Two gear shafts need their rear bearings held inside a grey-iron case. The plate goes in from behind, against a ledge. In mm from ledge face and output axis; across is positive rightward, looking rearward.

- Output bearing: 42 outside, 12 wide, on the axis.
- Lower bearing: 35 outside, 11 wide, 44 below. Both end 5 behind the ledge.
- Case, as (up, across): M5 threads (30,±38), (-20,±40); Ø5 dowels (39,24), (-31,-37).
- Ahead of the ledge: a Ø75 window on the axis, continued downward 52 wide.
- Behind it: a chamber 102 wide, from 51 above to 40 below, narrowing to 48 at 80 below, its corners rounded to 20. The ledge itself stops at 40 below.
- From behind, a Ø25 wheel hub meets the lower bearing; its Ø66.6 teeth start at 14.

Radial loads are 1,230 N above and 300 N below, with up to 200 N rearward. Air behind the plate must reach the breather in front, above the oil. 5,000 yearly.

Both rear bearings must sit 44 mm apart and in line with seats in the case. The plate is sand-cast grey iron like the case, so the two grow alike when warm. Its bores and dowel holes are milled in one set-up, which ties the bearings directly to the dowels.

The plate is 8 mm thick. That alone would give seats only 5 mm deep, so a boss reaches 7 mm forward through the window and makes them 12 mm, the full width of the larger bearing. Less a 1 mm lead-in, the upper one carries 1,230 / (42 x 11) = 2.7 MPa.

With straight sides 7 mm deep, the boss's pattern would drag on the sand. So they have 1.2 degrees of draft, narrowing forward like the plate's rim; that takes 0.15 mm off each side at the front.

A lip 3 mm thick behind each bearing takes the rearward thrust on the outer ring. The lower lip is open to 29 mm, which leaves 2 mm all round the wheel's hub.

An 8 mm air hole sits 32.5 mm above the output axis. There it clears the boss and still opens inside the window; higher up, the ledge would cover it.

The model, in FreeCAD:

```python
"""Bearing plate. z = 0 bears on the ledge; the boss points forward.

From the output axis, x is up and y across; z runs rearward.
"""

import math
import FreeCAD as App
import Part
from FreeCAD import Vector

CENTRES = 44  # the lower bearing lies this far below the output axis
DRAFT = 1.2
CLEAR = {4: 4.5, 5: 5.5, 6: 6.6, 8: 9}  # ISO 273 holes
BEARINGS = {6005: (25, 47, 12), 6004: (20, 42, 12), 6201: (12, 32, 10), 6202: (15, 35, 11)}  # ISO 15: bore, outside, width; this plate holds a 6004 and a 6202, both open to the oil
BORE_LEAD = 1
BORE_ANGLE = 30
DOWEL_D = 5
SLIP = 0.04
PLATE = [(48, 48.5, 20), (-30, 48.5, 10), (-70, 17, 18)]
PLATE_BOSS = [(27, 27, 25), (-66.5, 22.5, 22)]
PLATE_T = 8
PLATE_BOSS_H = 7
PLATE_LIP = 3
PLATE_SCREWS = [(up, side * across) for up, across in ((30, 38), (-20, 40)) for side in (-1, 1)]
PLATE_DOWELS = [(39, 24), (-31, -37)]
AIR_HOLE, AIR_HOLE_UP = 8, 32.5  # the rear chamber breathes through it
PLATE_SEATS = [(6004, 0), (6202, -CENTRES)]


def tan(degrees):
    return math.tan(math.radians(degrees))


def both_sides(half):
    return [*half, *[(u, -v, *r) for u, v, *r in reversed(half) if v]]


def outline(corners, z, inset=0):
    """A wire at height z round (u, v, radius), moved inwards by the inset."""
    points = [Vector(u, v, z) for u, v, radius in corners]
    arcs = []
    for i, point in enumerate(points):
        back = (points[i - 1] - point).normalize()
        ahead = (points[(i + 1) % len(points)] - point).normalize()
        inwards = (back + ahead).normalize()
        half = back.getAngle(ahead) / 2
        radius = corners[i][2] - inset
        corner = point + inwards * (inset / math.sin(half))
        reach = radius / math.tan(half)
        middle = corner + inwards * (radius / math.sin(half) - radius)
        arcs.append((corner + back * reach, middle, corner + ahead * reach))
    edges = []
    for i, arc in enumerate(arcs):
        edges.append(Part.Arc(*arc).toShape())
        edges.append(Part.LineSegment(arc[2], arcs[(i + 1) % len(arcs)][0]).toShape())
    return Part.Wire(edges)


def mouth(d, position):
    """The lead-in of a bore, rearward from its position."""
    return Part.makeCone(d / 2 + BORE_LEAD * tan(BORE_ANGLE), d / 2, BORE_LEAD, position)


corners = both_sides(PLATE)
plate = Part.makeLoft([outline(corners, 0, PLATE_T * tan(DRAFT)), outline(corners, PLATE_T)], True, True)
corners = both_sides(PLATE_BOSS)
boss = Part.makeLoft([outline(corners, -PLATE_BOSS_H, PLATE_BOSS_H * tan(DRAFT)), outline(corners, 0)], True, True)
plate = plate.fuse(boss).removeSplitter()

cutters = []
for bearing, up in PLATE_SEATS:
    bore = BEARINGS[bearing][1]
    front = Vector(up, 0, -PLATE_BOSS_H)
    cutters.append(Part.makeCylinder(bore / 2, PLATE_BOSS_H + PLATE_T - PLATE_LIP, front))
    cutters.append(Part.makeCylinder(bore / 2 - PLATE_LIP, PLATE_T, Vector(up, 0, 0)))
    cutters.append(mouth(bore, front))
for places, d in ((PLATE_SCREWS, CLEAR[5]), (PLATE_DOWELS, DOWEL_D + SLIP), ([(AIR_HOLE_UP, 0)], AIR_HOLE)):
    for u, v in places:
        cutters.append(Part.makeCylinder(d / 2, PLATE_BOSS_H + PLATE_T, Vector(u, v, -PLATE_BOSS_H)))

result = plate.cut(cutters).removeSplitter()
Part.show(result)
```
